This is the swinging half of a sideways-folding arm joint on a spraying drone, and it holds a carbon tube, 40 mm outside and 37 inside, that starts at x = 16 (x runs out along the arm from the hinge, y toward the hinge) with three leads inside. It turns 111° by hand on a vertical M6 bolt at y = 24, in a fork with a 26.4 mm gap, a front face at x = 12 and a floor 9 mm from the bolt that stops it folded; when open, a half-round tongue covers the tube's other side from x = 12 to 52, and a sleeve with a 1:16 cone (50.9 mm across at x = 12) and an M48 x 2 thread at x = 53 to 65 draws over both. A rotor 499 mm out lifts with 216 N, in rain and crop chemicals, and 18,000 pieces are needed a year.

The joint sees 216 N × 0.499 m = 108 N m, and the shape combines an eye, a half shell and a ring. At 18,000 a year I mould it in glass-filled nylon and machine only the tube's seat, the thread and the holes.

The shell mirrors the tongue from x = 12 to 52, with the same cone up to about x = 49, so the sleeve wedges both on to the tube. Its long edges butt on the tongue's, which keeps the tongue from sliding round the tube. Beyond it a full ring carries the thread, with about 2.7 mm of wall under the thread's root.

The tube's seat is bored to 40.1 mm over 62 mm, leaving a thin gap for adhesive, and two 4 mm rivets back up the bond. The seat's inner end stays open on the tongue's side, so the leads can pass.

The eye is 26 mm high, 0.2 clear of each cheek, and reamed to 9.93 for a 10 mm bronze bush. A groove of 2 mm radius rounds its root, where the load turns into the shell. Small cores from both sides thin the solid behind it.

The model, in CadQuery:

```python
"""Fold eye."""

import math
import cadquery as cq

TUBE_D = 40  # standard arm tube
DRAFT = 0.6  # degrees, on deep walls and cores
LEAN = math.tan(math.radians(DRAFT))
HINGE_X = 428
HINGE_Y = 24
CARBON_TUBE = (444, 874)
RIVET_SEAT, RIVET_HOLE, RIVET_HEAD = 22.8, 4.1, 8.4  # 4 mm blind rivets clock the carbon tube at both ends
FOLD_FACE = 12
SHELL_END, RING_END, EYE_END = 52, 66, 78  # the tongue's 40 mm carry half of the arm's 108 N m, hinge and faces the rest
EYE_FLOOR, EYE_SEAT, EYE_RIVETS, EYE_NECK = CARBON_TUBE[0] - HINGE_X, TUBE_D + 0.1, (26, 40), 9
FORK_GAP = 13.2
EYE_R = 9
EYE_GROOVE_X, EYE_GROOVE_Y, EYE_GROOVE_R = FOLD_FACE - 0.2, HINGE_Y - 2.4, 2  # rounds the eye's root, where its shoulder meets the shell
EYE_CORES = ((5.2, 16.2), (10, 13.2), (9.6, 17.6), (8, 24.2), (7.8, 29))  # clear of that root
BUSH_SEAT = 9.93  # for a 10 mm bush, which the fork's cheeks also shut in
LOCK_D = 48
LOCK_RELIEF = 3
LOCK_TAPER = 1 / 16
TONGUE_EDGE = -0.3


def outline(points):
    return cq.Workplane("XY").polyline(points).close()


def parted(sketch, half, draft=DRAFT):
    """Extrudes a sketch both ways from a parting plane, with draft."""
    upper = sketch.extrude(half, taper=draft)
    return upper.union(upper.mirror("XY"))


def turned(profile, plane, origin=(0, 0, 0)):
    """Revolves a profile of (radius, height) about the plane's y axis."""
    return cq.Workplane(plane, origin=origin).polyline(profile).close().revolve(360, (0, 0, 0), (0, 1, 0))


def lock_cone(x):
    """The radius of tongue and shell."""
    return (LOCK_D + 0.4 + (SHELL_END - x) * LOCK_TAPER) / 2


# shell, ring and collar
r, relief, collar_r = LOCK_D / 2, SHELL_END - LOCK_RELIEF, TUBE_D / 2 + 1.8
body = turned(
    [(0, FOLD_FACE - 1), (lock_cone(FOLD_FACE - 1), FOLD_FACE - 1), (lock_cone(relief - 0.5), relief - 0.5),
     (r - 1.5, relief), (r - 1.5, SHELL_END + 0.5), (r, SHELL_END + 1), (r, RING_END - 1.5),
     (collar_r, RING_END), (collar_r - 0.1, EYE_END), (0, EYE_END)],
    "YX",
)

# the shell's long edges butt on the tongue's, so that the tongue can't slide round the tube under the arm's moment
seam = [(x, TONGUE_EDGE - (x - FOLD_FACE + TUBE_D / 2) * LEAN) for x in (FOLD_FACE, EYE_END + 2)]
shell_side = parted(outline([*seam, (EYE_END + 2, 30), (FOLD_FACE, 30)]), 30)
ring_side = parted(
    outline([(SHELL_END + 0.6, -30), (EYE_END + 2, -30), (EYE_END + 2, 30), (SHELL_END + 0.6, 30)]), 30
)
body = body.intersect(shell_side.union(ring_side))

# the tube's seat
r = EYE_SEAT / 2
body = body.cut(turned(
    [(0, FOLD_FACE), (15, FOLD_FACE), (15.1, EYE_FLOOR), (r, EYE_FLOOR),
     (r, EYE_END - 0.5), (r + 0.5, EYE_END), (0, EYE_END)],
    "YX",
))

# the holes and pockets for the rivets
for x in EYE_RIVETS:
    body = body.cut(turned(
        [(0, 0), (RIVET_HOLE / 2, 0), (RIVET_HOLE / 2, RIVET_SEAT), (RIVET_HEAD / 2 + 0.2, RIVET_SEAT),
         (RIVET_HEAD / 2 + 0.3, 28), (0, 28)],
        "XY", (x, 0, 0),
    ))

# the eye: its shoulder, its neck and its round end
groove_x = EYE_GROOVE_X + EYE_GROOVE_R
shoulder = outline([(-3, HINGE_Y - 7.8), (FOLD_FACE, EYE_NECK), (groove_x, HINGE_Y - 3),
                    (groove_x, HINGE_Y + EYE_R), (0, HINGE_Y + EYE_R)])
neck = outline([(-3, HINGE_Y - 7.8), (FOLD_FACE, EYE_NECK), (EYE_FLOOR - 0.1, EYE_NECK + 0.1),
                (EYE_FLOOR - 0.1, HINGE_Y - 2.2), (0, HINGE_Y - 2.2)])
round_end = cq.Workplane("XY").center(0, HINGE_Y).circle(EYE_R - 0.4)
eye = (
    parted(shoulder, FORK_GAP - 0.2)
    .union(parted(neck, FORK_GAP - 0.2))
    .union(parted(round_end, FORK_GAP - 0.2))
)
body = body.union(eye)

groove = (
    cq.Workplane("XY")
    .center(groove_x, EYE_GROOVE_Y + EYE_R)
    .slot2D(2 * EYE_R, 2 * EYE_GROOVE_R, 90)
)
body = body.cut(parted(groove, 18, -DRAFT))

for x, y in EYE_CORES:
    core = turned([(0, 1), (1.3, 1), (1.55, 18), (0, 18)], "XZ", (x, y, 0))
    body = body.cut(core).cut(core.mirror("XY"))

bush = cq.Workplane("XY", origin=(0, HINGE_Y, -FORK_GAP)).circle(BUSH_SEAT / 2).extrude(2 * FORK_GAP)
result = body.cut(bush)
```
